This part is the cylinder of a metering syringe for diluent and blood lines. A 6 mm plunger enters from above, its tip working between 15 and 40 mm below the top face; a 6 x 1.5 mm O-ring seals it and a bush, 10 mm outside and 6 mm long, guides it. The part hangs from a plate by two M3 screws, 8 mm either side of the plunger's axis. Three M5 fittings with 10 mm studs and bodies up to 8 mm across serve as inlet, outlet and relief valve, which opens at 2.5 bar. No air may stay inside, and a technician must be able to see that. 2,000 are made a year.

Bubbles must be visible, so I choose clear cast acrylic. The block is 24 x 27 x 62 mm, with up to 16 mm of solid material beside the bore. Moulded that thick it would sink and form voids, so it is milled. The cutters leave acrylic matt, so the bore, the front and both sides must be polished clear afterwards, or bubbles will not be seen.

One stepped bore from the top takes everything in line: 10 mm for the bush, 8.5 mm for the O-ring, then 6.5 mm down to 44 mm, which leaves 4 mm below the plunger's lowest point. The ring's gap is 1.25 mm, which squeezes its cord by 17%.

Diluent enters at the bottom. The outlet's 2 mm drilling lies 8.7 mm below the top face, so rising air is swept out close to the highest wet point. It opens the lowest 0.3 mm of the O-ring's seat, below the line where the ring seals. If it started 2.5 mm under the seat, about 12 microlitres of air would stay round the plunger, with up to 15 more in the seat, which the ring does not fill. Where the drilling breaks through the seat's floor, its edges would be as sharp as 45 degrees and cut the ring, so they are rounded to 0.2 mm; its lip in the seat's wall is rounded by hand when the bore is polished. The relief port lies 21.3 mm below the outlet, clear of its fitting. The front face stands 19 mm from the axis, because the side ports need 12 mm of depth for their studs, and at 17 mm the outlet's port would come within 0.2 mm of the bush's bore.

The relief port is a dead end that keeps about 51 microlitres of air, because its valve stays shut while diluent flows through. Priming must end with plunger strokes against a shut inlet and outlet, which open the relief valve and flush its port, until no bubble is seen there. Small bubbles may still cling in three places: up to 4 microlitres in the corners beside the O-ring, and up to 12 each in the outlet's port and the relief port, above the 1.6 mm bore of the fitting. Whether priming clears them too must be tried on the first barrels.

CAD program (build123d, mm):

```python
"""Syringe barrel."""

from functools import cache
from build123d import *

RIGHT = (1, 0, 0)
BACK = (0, 1, 0)
FRONT = (0, -1, 0)
UP = (0, 0, 1)
DOWN = (0, 0, -1)
CUT = Mode.SUBTRACT
M3 = 3
M5 = 5
BARREL_L = 62
PLUNGER_D = 6
BORE_L = 44
BARREL_FRONT, OUTLET_Z, RELIEF_Z = -19, -8.7, -30  # the outlet's drilling opens the lowest 0.3 of the O-ring's seat
BUSH_D = 10
BUSH_L = 6
SEAL_SEAT = 2
PORT_DEPTH = 13


def at(point=(0, 0, 0), z=UP, x=None):
    """A place: its origin, where its z axis points and where its x axis points."""
    return Location(Plane(origin=point, z_dir=z, x_dir=x or (BACK if abs(Vector(z).X) > 0.9 else RIGHT)))


def outline(plane, corners):
    """A sketch through corners (u, v), or (u, v, radius) where they are round."""
    with BuildSketch(plane) as sketch:
        area = sum(a[0] * b[1] - b[0] * a[1] for a, b in zip(corners, [*corners[1:], corners[0]]))
        Polygon(*[c[:2] for c in (corners if area > 0 else corners[::-1])], align=None)
        for u, v, radius in (c for c in corners if len(c) > 2 and c[2]):
            fillet(sketch.vertices().sort_by_distance((u, v, 0))[0], radius)
    return sketch.sketch


def prism(axis, lo, hi, corners, mode=Mode.ADD):
    """Extrudes corners from lo to hi along axis; they are given in the other two coordinates."""
    plane, way = {"x": (Plane.YZ.offset(lo), RIGHT), "y": (Plane.XZ.offset(-lo), BACK), "z": (Plane.XY.offset(lo), UP)}[axis]
    extrude(outline(plane, corners), amount=hi - lo, dir=way, mode=mode)


def rect(u0, u1, v0, v1, radius=0):
    return [(u0, v0, radius), (u1, v0, radius), (u1, v1, radius), (u0, v1, radius)]


def holes(d, points, face, depth):
    """Holes from points on a face that looks that way."""
    with Locations(*[at(p, face) for p in points]):
        Cylinder(d / 2, depth, align=(Align.CENTER, Align.CENTER, Align.MAX), mode=CUT)


def on_y(y, points):
    return [(x, y, z) for x, z in points]


def on_z(z, points):
    return [(x, y, z) for x, y in points]


def grid(us, vs):
    return [(u, v) for u in us for v in vs]


def about(centre, reach):
    return (centre - reach, centre + reach)


BARREL_SCREWS = grid(about(0, 8), [0])


@cache
def make_syringe_barrel():
    """Diluent comes in at the bottom and leaves a little under the seal, and so drives out most of the air."""
    with BuildPart() as barrel:
        prism("x", -12, 12, rect(BARREL_FRONT, 8, -BARREL_L, 0))
        holes(4.2, [(0, 0, 0)], UP, BARREL_L)
        holes(PLUNGER_D + 0.5, [(0, 0, 0)], UP, BORE_L)
        holes(PLUNGER_D + 2.5, [(0, 0, 0)], UP, BUSH_L + SEAL_SEAT)  # seat of the O-ring 6 x 1.5
        holes(BUSH_D, [(0, 0, 0)], UP, BUSH_L)  # the bush keeps the plunger in the middle of the ring
        holes(M5, [(0, 0, -BARREL_L)], DOWN, PORT_DEPTH)
        ports = on_y(BARREL_FRONT, grid([0], (OUTLET_Z, RELIEF_Z)))
        holes(M5, ports, FRONT, PORT_DEPTH - 1)
        holes(2, ports, FRONT, -BARREL_FRONT)
        floor = -BUSH_L - SEAL_SEAT  # rounded beside the outlet's drilling, to spare the ring; the drilling's lip in the seat's wall is rounded by hand
        side = [(1.4, floor + 0.1), (0.95, floor - 0.1, 0.2), (0.85, OUTLET_Z)]
        prism("y", -4, 0, side + [(-x, *rest) for x, *rest in side[::-1]], CUT)
        holes(M3, on_z(0, BARREL_SCREWS), UP, 9)
    return barrel.part


result = make_syringe_barrel()
```
